Hoses reach a hydraulic cylinder through bosses on its barrel, and this is the boss. Measure from the barrel's axis.

- It sits radially on a barrel 63.5 mm in diameter, joined for good and oil-tight.
- A 7 mm drill must pass through it to open the barrel wall after joining.
- It takes ISO 6149 M14x1.5 fittings and plugs, which enter 11 mm and seal with an 11.3 × 2.2 mm O-ring under a 19 mm hexagon.
- Its outer face may stand up to 60 mm from the barrel's axis. The barrel ends 31 mm along from the boss's centre.
- Oil reaches 289 bar and may creep under the boss as far as the joint.
- The yearly need is 6,000.

S355 bar suits a piece that is welded to a pressure barrel; free-cutting leaded steel does not. The boss is turned and drilled, and its saddle is milled to the barrel's 31.75 mm radius. The thread is tapped after welding, so heat cannot spoil it.

At 27 mm diameter it leaves 6.5 mm of wall outside the thread and a 25 mm flat face round the port. The face stands 51 mm from the axis, 19.25 mm above the barrel. The 13.5 mm deep threaded bore takes the 11 mm fitting and ends 5.75 mm above the barrel.

A 15 degree cone, 15.8 mm at the mouth and 2.4 mm deep, seats the O-ring. Below the thread the 12.5 mm tapping hole runs right through, which passes the 7 mm drill. Oil under the whole boss lifts it with 573 mm² × 28.9 MPa = 16.5 kN, so it is filleted all round.

The part in OpenSCAD (millimetres):

```openscad
// Port boss. The origin is the middle of the port's face; the saddle lies along x.

$fn = 96;

BARREL_D = 63.5;
BOSS_D = 27;
BOSS_TOP = 51; // the top counts from the barrel's axis
BOSS_EDGE = 1;
PORT_THREAD = 14;
PORT_LEAD = 1.5;
PORT_DEPTH = 13.5;
// O-ring seat
CONE_D = 15.8;
CONE_DEPTH = 2.4;
CONE_ANGLE = 15;
BARREL_R = BARREL_D / 2;
PORT_DRILL = PORT_THREAD - PORT_LEAD;
CONE_FOOT_D = CONE_D - 2 * CONE_DEPTH * tan(CONE_ANGLE);

outside = BOSS_D / 2;
thread = PORT_THREAD / 2;
drill = PORT_DRILL / 2;

module boss() {
    rotate_extrude()
        polygon([
            [drill, -BOSS_TOP],
            [outside, -BOSS_TOP],
            [outside, -BOSS_EDGE],
            [outside - BOSS_EDGE, 0],
            [CONE_D / 2, 0],
            [CONE_FOOT_D / 2, -CONE_DEPTH],
            [thread, thread - CONE_FOOT_D / 2 - CONE_DEPTH],
            [thread, -PORT_DEPTH],
            [drill, -PORT_DEPTH],
        ]);
}

module barrel() {
    translate([0, 0, -BOSS_TOP])
        rotate([0, 90, 0])
            cylinder(r = BARREL_R, h = 2 * BOSS_D, center = true, $fn = 192);
}

difference() {
    boss();
    barrel();
}
```
